Where a robot's cable bundle leaves a turning joint it must be held, so that the twist stays in the joint's free length and does not pull on the plugs. The same part serves three places, with bundles of 22, 29 and 32 mm.

Datum: the harness's nominal axis where it crosses the mounting face. The bundle runs square to that face, and its outer side should rest against your part 13 mm from the axis. The bundles' own centres therefore lie off the axis: 2 mm towards your part for the 22 mm bundle, 1.5 and 3 mm away from it for the 29 and 32 mm ones. The mounting pad is flat, at least 24 mm wide, and extends from 38 to 71 mm from the axis. It has two M6 threads on its centre line, at 47 and 62 mm. Bundles are fixed with ordinary 5 mm cable ties, which may not slip along the part.

Loads are hand forces from twisting cable. Three per robot make 4,500 a year.

The bundle stands square to the pad, so an angle with one bend does the job. It is 3 mm DC01 sheet, 24 mm wide, laser-cut flat, tumbled, bent with a 3 mm inner radius and zinc-plated. A twisting bundle and its tie would chafe on the sharp edges that the laser leaves, so the blanks are tumbled with stones small enough for the notches. This rounds all edges by about 0.3 mm, too little to draw.

The upright's face is 13 mm from the axis and 24 mm high. All three bundles rest against it, whatever their size. Two side notches, 6 mm high and 3 mm deep, are centred 15 mm above the pad. A 5 mm tie drops into them and cannot slide up or down, and an 18 mm neck remains.

The foot runs out to 70 mm and has two 6.6 mm holes at 47 and 62 mm. Two screws keep the bracket from turning when the cable twists. The nearer hole is 31 mm from the upright's inner face, which leaves room for a screw head and key.

The part in build123d (millimetres):

```python
"""Cable bracket."""

import math
from collections import namedtuple
from build123d import *

LID = 3
CLEARANCE = {3: 3.4, 4: 4.5, 5: 5.5, 6: 6.6, 8: 9, 10: 11, 12: 13.5, 16: 17.5}
BRACKET_FROM, BRACKET_TO, BRACKET_WIDE, BRACKET_HIGH, BRACKET_SCREWS = 13, 70, 24, 24, [(47, 0), (62, 0)]  # from the harness's axis
TIE_AT, TIE_NOTCH = 15, (6, 3)


class Side(namedtuple("Side", "origin u v out")):
    """A face of a piece: places on it are (u, v), and heights count outward."""

    def plane(self, u=0, v=0, high=0):
        return Plane(self.origin + self.u * u + self.v * v + self.out * high, self.u, self.out)

    def raised(self, high):
        return self._replace(origin=self.origin + self.out * high)

    def about(self, u, v):
        return self._replace(origin=self.plane(u, v).origin)

    def places(self, points, high=0):
        return [self.plane(u, v, high).location for u, v in points]


def side(way, at=0):
    """The face square to an axis; u and v are the other two coordinates in their order."""
    axes = {"X": Vector(1, 0, 0), "Y": Vector(0, 1, 0), "Z": Vector(0, 0, 1)}
    axis = axes.pop(way[1])
    return Side(axis * at, *axes.values(), axis * (1 if way[0] == "+" else -1))


def corners(outline):
    """Each corner with the ways into and out of it and the angle that it turns."""
    points = [Vector(p[0], p[1]) for p in outline]
    for k, p in enumerate(points):
        a, b = (p - points[k - 1]).normalized(), (points[(k + 1) % len(points)] - p).normalized()
        yield p, a, b, math.atan2(a.cross(b).Z, a.dot(b))


def inset(outline, by, least=2):
    moved = []
    for (p, a, b, turn), (_, _, r) in zip(corners(outline), outline):
        q = p + Vector(-a.Y - b.Y, a.X + b.X) * (by / (1 + a.dot(b)))
        moved.append((q.X, q.Y, r and max(r - by * math.copysign(1, turn), least)))
    return moved


def arcs(outline):
    """Start, end and radius of each corner's arc; the radius is negative where it turns clockwise."""
    return [(p - a * (r * math.tan(abs(turn) / 2)), p + b * (r * math.tan(abs(turn) / 2)), math.copysign(r, turn))
            for (p, a, b, turn), (_, _, r) in zip(corners(outline), outline)]


def sketch(on, outline, high=0):
    if on.u.cross(on.v).dot(on.out) < 0:
        outline = [(u, -v, r) for u, v, r in reversed(outline)]
    rounds = arcs(outline)
    edges = [Edge.make_line(rounds[k - 1][1], start) for k, (start, _, _) in enumerate(rounds)]
    edges += [Edge.make_tangent_arc(start, line % 1, end) for line, (start, end, r) in zip(edges, rounds) if r]
    with BuildSketch(on.plane(high=high)) as drawn:
        add(Face(Wire(edges)), clean=False)
    return drawn.sketch


def pad(on, outline, high, draft=0, mode=Mode.ADD):
    """An outline raised from a face, with draft."""
    if draft:
        loft([sketch(on, outline), sketch(on, inset(outline, abs(high) * math.tan(math.radians(draft))), high)], ruled=True, mode=mode)
    else:
        extrude(sketch(on, outline), high, dir=on.out, mode=mode)


x, (notch, deep) = BRACKET_FROM, TIE_NOTCH
# The blank is tumbled before it is bent, which rounds all edges by about 0.3; too small to draw
with BuildPart() as bracket:
    pad(side("+Y", -BRACKET_WIDE / 2), [(x, 0, 2 * LID), (BRACKET_TO, 0, 0), (BRACKET_TO, LID, 0), (x + LID, LID, LID), (x + LID, BRACKET_HIGH, 0), (x, BRACKET_HIGH, 0)], BRACKET_WIDE)
    with Locations(*BRACKET_SCREWS):
        Hole(CLEARANCE[6] / 2)
    with Locations((x, -BRACKET_WIDE / 2, TIE_AT), (x, BRACKET_WIDE / 2, TIE_AT)):
        Box(4 * LID, 2 * deep, notch, mode=Mode.SUBTRACT)

result = bracket.part
```
